A model servo needs an upper cover that encloses its gears, supports the output shaft and hangs the servo in its tray, outdoors, 100,000 a year.
From the output axis and the seam face (z = 0), x toward the motor, it meets a 40.5 × 20 mm case starting at x = -10.5, with centring pads 1.08 mm inside the outline; 2 mm screws at x = -8 and 27.5, y = ±7.4, tips at z 7.7; a tray face at z 2.9 with 4.4 mm holes on 48 × 10 about x = 9.75; a 6 × 10 × 3 bearing at z 10.5 under a 6 × 0.8 O-ring on a 5.96 mm shaft; and 1.5 mm pins ending at z 11.8, x = 11.1 and 20.2.
It clears wheels of radius 8.68 (x = 0, to z 7.3) and 7.38 (x = 11.1, to z 10.15) and a gear on the other pin up to z 10.35, takes 87 N at the bearing, and stops a 2.4 mm wide lug, radius 7.2, z 7.3 to 9.7, 90° either side of -x against 0.49 N m.

The shaft bearing, both pin seats and the tray tabs must keep their places relative to each other, so they belong in one injection moulding. PA6-GF30 gives the stiffness with 1.1 mm walls.

The roof follows what is beneath it. A ridge 16 mm wide covers the pins and the high wheel, while the shoulders beside it fall toward the motor end. Where the two wheels come close to the inside, it is relieved to leave them 0.3 mm.

The bearing's outer ring is held by six crush ribs. Above it is a gland with 0.68 mm radial gap, which squeezes the 0.8 mm O-ring by 15%; the bearing's face closes it. The end pin's seat is slightly slotted toward the other pin, so two pins don't fight over position.

Two blocks inside stop the lug: 0.49 N m at 6.3 mm is 78 N on 3.6 mm², or 22 MPa of contact pressure. Bending governs: hung from the roof alone, 1.9 mm above the middle of the contact, a block 3.4 mm wide and 1.8 mm thick carries 78 × 1.9 / (3.4 × 1.8² / 6) = 81 MPa, before the side wall helps. Damp PA6-GF30 bears about 115 MPa, so the blocks hold at that torque. The tabs are 2.2 mm thick, with holes open to the ends. Tapered 1.7 mm pilots let the screws form their own thread.

The model, in build123d:

```python
"""Gear cover. Here z counts from the servo's base, so the seam face lies at z = 24.1."""

import math
from build123d import *

LENGTH, WIDTH, CORNER_R = 40.5, 20, 1.2
CABLE_END = -10.5
MOTOR_END = CABLE_END + LENGTH
MIDDLE = CABLE_END + LENGTH / 2
DRAFT = 0.5
INNER_R = 0.6
ROOT_R = 0.3
UPPER_SEAT = 24.1
LEAD_IN = 0.3
SCREW_L = 30
SCREW_X, SCREW_Y = 17.75, 7.4  # from the middle of the case
SCREWS = [(MIDDLE + i * SCREW_X, j * SCREW_Y) for i in (-1, 1) for j in (-1, 1)]
POST_R = 2
CLEAR_D = 2.2
PILOT_D = 1.7
HEAD_SEAT = 1.8
TIP_ROOM = 0.6  # above a screw's tip
PILOT_END = HEAD_SEAT + SCREW_L + TIP_ROOM
COVER_WALL, TIP_CLEAR = 1.1, 0.3  # the cover is relieved for the wheels of gear 3 and the output
SHOULDER, SHOULDER_LOW, SHOULDER_EDGE_R = 35.8, 32.9, 0.8
SLOPE_START, NOSE_END, NOSE_LOW = 10.8, -7, 33.3
RIDGE_TOP, RIDGE_W, RIDGE_DRAFT, RIDGE_EDGE_R = 36.8, 16, 3, 0.5
RIDGE_START, RIDGE_END = -8.2, 23.6
RIDGE_START_LEAN, RIDGE_END_LEAN = 25, 43
CREASE_DEPTH, CREASE_START, CREASE_END = 0.2, 7.5, 12.5  # the ridge dips where the shoulders begin to fall
BOSS_TOP, BOSS_D, BOSS_FLAT_D, BOSS_SHOULDER_R = 39, 13.8, 7.6, 3.6
TAB_UNDER, TAB_T, TAB_SPAN, TAB_W, TAB_R = 27, 2.2, 55, 18, 1
TAB_HOLE_D, TAB_PITCH_X, TAB_PITCH_Y, TAB_SLOT = 4.4, 48, 10, 2.6  # standard servo tray, holes 48 x 10
STAGES = [
    (0.3, 10, 51, 0.4, (0, 0.08)),
    (0.35, 10, 42, 0.4, (0, 0.06)),
    (0.4, 10, 35, 0.3, (0.02, 0.025)),
    (0.5, 11, 33, 0.35, (0.045, 0)),
]
CENTRE_X, PIN_PITCH = 11.1, 9.1
MOTOR_X = CENTRE_X + PIN_PITCH
CENTRES = [PIN_PITCH, PIN_PITCH, PIN_PITCH, CENTRE_X]
PIN_D = 1.5
PIN_TOP = 35.9
PIN_LEAD_IN = 0.15
END_SEAT_SLOT = 0.08  # the end pin's seat in the cover is longer toward the centre pin, and snug across
SLIP, CLEAR, END_PLAY, GEAR_GAP = 0.02, 0.05, 0.2, 0.35  # the gaps between wheels exceed each gear's end play
RIB_R, RIB_COUNT, RIB_BITE = 0.4, 6, 0.04  # crush ribs of the press fits in plastic
FACE_1, FACE_2, FACE_3, FACE_4 = 1, 1.7, 2.5, 4.3  # widths in mesh
GEAR_1_Z = 23.7
GEAR_2_Z = GEAR_1_Z + FACE_1 + GEAR_GAP
GEAR_3_Z = GEAR_2_Z + FACE_2 + GEAR_GAP
OUTPUT_TOP = GEAR_3_Z + FACE_4
WHEEL_3_Z = OUTPUT_TOP + GEAR_GAP
GEAR_3_TOP = WHEEL_3_Z + FACE_3
GEAR_2_TOP = GEAR_3_TOP + END_PLAY
THRUST_D = 3.4
UPPER_BEARING = (6, 10, 3)
UPPER_BEARING_Z = 34.6
JOURNAL_D = UPPER_BEARING[0] - 2 * SLIP
SHAFT_RING_CORD = 0.8
GLAND_GAP = 0.68
GLAND_H = 0.95
GLAND_D = JOURNAL_D + 2 * GLAND_GAP
GLAND_Z = UPPER_BEARING_Z + UPPER_BEARING[2]  # the bearing's face closes the gland
LUG_W = 2.4
STOP_T = 1.8
UP = (Align.CENTER, Align.CENTER, Align.MIN)
DOWN = (Align.CENTER, Align.CENTER, Align.MAX)


def level(z):
    return Plane.XY.offset(z)


def underside(z, x=0):
    return Plane((x, 0, z), x_dir=(1, 0, 0), z_dir=(0, 0, -1))


def tan(degrees):
    return math.tan(math.radians(degrees))


def toothing(stage, wheel):
    """Module, teeth, profile shift and thinning. The wheel's shift suits the centre distance."""
    module, pinion_teeth, wheel_teeth, shift, backlash = STAGES[stage]
    if wheel:
        return module, wheel_teeth, CENTRES[stage] / module - (pinion_teeth + wheel_teeth) / 2 - shift, backlash[1]
    return module, pinion_teeth, shift, backlash[0]


def tip_radius(stage, wheel):
    module, count, shift, _ = toothing(stage, wheel)
    return module * (count / 2 + 1 + shift)


def plan(z, inset=0, least_r=0.4):
    """The case's outline at a height, drawn in by inset."""
    with BuildSketch(level(z)) as outline:
        with Locations((MIDDLE, 0)):
            RectangleRounded(LENGTH - 2 * inset, WIDTH - 2 * inset, max(CORNER_R - inset, least_r))
    return outline.sketch


def corners(z, radius):
    """Four squares that cover the case's corners, each rounded about its screw."""
    reach = 2 * POST_R
    with BuildSketch(level(z)) as squares:
        with Locations((MIDDLE, 0)), GridLocations(2 * SCREW_X + reach, 2 * SCREW_Y + reach, 2, 2):
            RectangleRounded(2 * radius + reach, 2 * radius + reach, radius)
    return squares.sketch


def sharp_corners(wire):
    edges = wire.order_edges()
    turns = [before @ 1 for before, after in zip(edges, [*edges[1:], edges[0]]) if (before % 1).get_angle(after % 0) > 10]
    return [vertex for vertex in wire.vertices() if any((Vector(vertex) - turn).length < 1e-4 for turn in turns)]


def room(z, inset, post_r, corner_r=INNER_R):
    """The inside of a shell: its outline drawn in, less the four screw posts."""
    with BuildSketch(level(z)) as inside:
        add(plan(0, inset))
        add(corners(0, post_r), mode=Mode.SUBTRACT)
        fillet(sharp_corners(inside.wire()), corner_r)
    return inside.sketch


def drafted(outline, height, angle=DRAFT):
    """A core's prism: its sides lean in by the angle as they rise, and its narrow end is rounded."""
    with BuildPart() as prism:
        extrude(outline, height)
        sides = [face for face in prism.faces() if abs(face.normal_at().Z) < 0.5]
        draft(sides, level(outline.bounding_box().min.Z), angle)
        fillet(prism.edges().group_by(Axis.Z)[-1 if angle > 0 else 0], ROOT_R)
    return prism.part


def ribs(z, height, places):
    """Crush ribs that stand on a level."""
    with BuildPart() as standing:
        with Locations(level(z)), Locations(*places):
            Cylinder(RIB_R, height, align=UP)
    return standing.part


def ring_ribs(z, height, seat_d, bite):
    """Crush ribs for a bearing's ring: on a shaft if bite is positive, in a bore if it is negative."""
    return ribs(z, height, PolarLocations(seat_d / 2 + bite - math.copysign(RIB_R, bite), RIB_COUNT).local_locations)


def under_shoulders(inset):
    """All that lies under the gear cover's shoulders: chamfered at the cable end, falling toward the motor."""
    nose, fall = (SHOULDER - NOSE_LOW) / (NOSE_END - CABLE_END), (SHOULDER - SHOULDER_LOW) / (MOTOR_END - SLOPE_START)
    start, end, top = CABLE_END - 1, MOTOR_END + 1, SHOULDER - inset
    kink = NOSE_END + inset * math.tan(math.atan(nose) / 2)
    with BuildPart() as block:
        with BuildSketch(Plane.XZ) as side:
            Polygon((start, 0), (end, 0), (end, top - fall * (end - SLOPE_START)), (SLOPE_START, top), (kink, top), (start, top - nose * (kink - start)), align=None)
            fillet(side.vertices().group_by(Axis.Y)[-1], 3 - inset)
        extrude(amount=WIDTH, both=True)
    return block.part


def ridge(inset):
    """The raised middle of the gear cover, over gear 3 and the pins."""
    top, foot = RIDGE_TOP - inset, SHOULDER_LOW - inset
    start = RIDGE_START + inset * tan(45 - RIDGE_START_LEAN / 2)
    end = RIDGE_END - inset * tan(45 - RIDGE_END_LEAN / 2)
    half, rise = RIDGE_W / 2 - inset, top - foot
    with BuildPart() as block:
        with BuildSketch(Plane.XZ):
            Polygon((start - rise * tan(RIDGE_START_LEAN), foot), (end + rise * tan(RIDGE_END_LEAN), foot), (end, top), (start, top), align=None)
        extrude(amount=WIDTH, both=True)
        with BuildSketch(Plane.YZ):
            Polygon((-half, foot), (half, foot), (half - rise * tan(RIDGE_DRAFT), top), (rise * tan(RIDGE_DRAFT) - half, top), align=None)
        extrude(amount=LENGTH, both=True, mode=Mode.INTERSECT)
        if not inset:
            fillet([edge for edge in block.edges() if edge.center().Z > foot + rise / 4], RIDGE_EDGE_R)
    return block.part


bore, outside, width = UPPER_BEARING
with BuildPart() as hollow:
    add(drafted(room(UPPER_SEAT, COVER_WALL, POST_R), RIDGE_TOP - UPPER_SEAT))
    add(under_shoulders(COVER_WALL) + ridge(COVER_WALL), mode=Mode.INTERSECT)
    with Locations((CENTRE_X, 0, WHEEL_3_Z)):
        Cylinder(tip_radius(2, True) + TIP_CLEAR, UPPER_BEARING_Z + CLEAR - WHEEL_3_Z, align=UP)
    with Locations((0, 0, UPPER_SEAT)):
        radius, height = tip_radius(3, True) + TIP_CLEAR, WHEEL_3_Z - UPPER_SEAT
        Cone(radius + height * tan(DRAFT), radius, height, align=UP)

    # Two blocks stay as end stops for the output gear's lug
    with BuildSketch(level(WHEEL_3_Z)):
        with Locations((LUG_W / 2 + SLIP, 0)):
            Rectangle(STOP_T, WIDTH, align=(Align.MIN, Align.CENTER))
        Rectangle(LENGTH, outside + 3 * LEAD_IN, mode=Mode.SUBTRACT)
    extrude(amount=RIDGE_TOP - WHEEL_3_Z, taper=-DRAFT, mode=Mode.SUBTRACT)

with BuildPart() as cover:
    extrude(plan(TAB_UNDER), RIDGE_TOP - TAB_UNDER, taper=DRAFT)
    add(under_shoulders(0), mode=Mode.INTERSECT)
    roof = [face for face in cover.faces() if face.normal_at().Z > 0.5]
    fillet([edge for face in roof for edge in face.edges() if sum(edge in other.edges() for other in roof) == 1], SHOULDER_EDGE_R)
    extrude(plan(TAB_UNDER), UPPER_SEAT - TAB_UNDER, taper=DRAFT)
    add(ridge(0))
    with BuildSketch(Plane.XZ):
        Polygon((CREASE_START, RIDGE_TOP), (SLOPE_START, RIDGE_TOP - CREASE_DEPTH), (CREASE_END, RIDGE_TOP), align=None)
    extrude(amount=WIDTH / 2, both=True, mode=Mode.SUBTRACT)

    # Output boss
    with BuildSketch(Plane.XZ):
        with BuildLine():
            Polyline((BOSS_FLAT_D / 2, BOSS_TOP), (0, BOSS_TOP), (0, RIDGE_TOP), (BOSS_D / 2, RIDGE_TOP))
            RadiusArc((BOSS_FLAT_D / 2, BOSS_TOP), (BOSS_D / 2, RIDGE_TOP), BOSS_SHOULDER_R)
        make_face()
    revolve(axis=Axis.Z)

    # Mounting tabs with four open holes
    with BuildSketch(level(TAB_UNDER)):
        with Locations((MIDDLE, 0)):
            RectangleRounded(TAB_SPAN, TAB_W, TAB_R)
            with GridLocations(TAB_PITCH_X, TAB_PITCH_Y, 2, 2):
                Circle(TAB_HOLE_D / 2, mode=Mode.SUBTRACT)
            with GridLocations(TAB_SPAN, TAB_PITCH_Y, 2, 2):
                Rectangle(TAB_SPAN - TAB_PITCH_X, TAB_SLOT, mode=Mode.SUBTRACT)
    extrude(amount=TAB_T)
    add(hollow.part, mode=Mode.SUBTRACT)

    # Seat of the upper bearing, and above it the gland of the shaft's O-ring with its lead-in
    with Locations((0, 0, UPPER_BEARING_Z)):
        Cylinder(outside / 2 + COVER_WALL, RIDGE_TOP - UPPER_BEARING_Z - COVER_WALL / 2, align=UP)
        Cylinder(outside / 2 + SLIP, width, align=UP, mode=Mode.SUBTRACT)
        Cone(outside / 2 + LEAD_IN, outside / 2 - LEAD_IN, 2 * LEAD_IN, align=UP, mode=Mode.SUBTRACT)
    add(ring_ribs(UPPER_BEARING_Z + 2 * LEAD_IN, width - 2 * LEAD_IN, outside, -RIB_BITE))
    with Locations((0, 0, GLAND_Z)):
        Cone(bore / 2 + SHAFT_RING_CORD + SLIP, GLAND_D / 2, GLAND_H / 5, align=UP, mode=Mode.SUBTRACT)
        Cylinder(GLAND_D / 2, GLAND_H, align=UP, mode=Mode.SUBTRACT)
        Cylinder(bore / 2 + 0.12, BOSS_TOP - GLAND_Z, align=UP, mode=Mode.SUBTRACT)

    # Seats of the two gear pins
    for x, seat in ((CENTRE_X, GEAR_3_TOP + END_PLAY), (MOTOR_X, GEAR_2_TOP + END_PLAY)):
        with Locations(underside(seat, x)):
            Cylinder(THRUST_D / 2, RIDGE_TOP - seat - COVER_WALL / 2, align=DOWN)
            CounterSinkHole(PIN_D / 2, PIN_D / 2 + PIN_LEAD_IN, PIN_TOP + END_PLAY - seat, 90)
    with BuildSketch(underside(PIN_TOP + END_PLAY, MOTOR_X)):
        SlotOverall(PIN_D + END_SEAT_SLOT, PIN_D)
    extrude(amount=PIN_TOP - GEAR_2_TOP, mode=Mode.SUBTRACT)

    # Pilot holes of the case screws
    for x, y in SCREWS:
        depth = (NOSE_LOW if x < MIDDLE else PILOT_END) - UPPER_SEAT
        taper = depth / 2 * tan(DRAFT)
        with Locations((x, y, UPPER_SEAT)):
            Cone(PILOT_D / 2 + taper, PILOT_D / 2 - taper, depth, align=UP, mode=Mode.SUBTRACT)
            Cone(CLEAR_D / 2, PILOT_D / 2, 2 * LEAD_IN, align=UP, mode=Mode.SUBTRACT)

result = cover.part
```
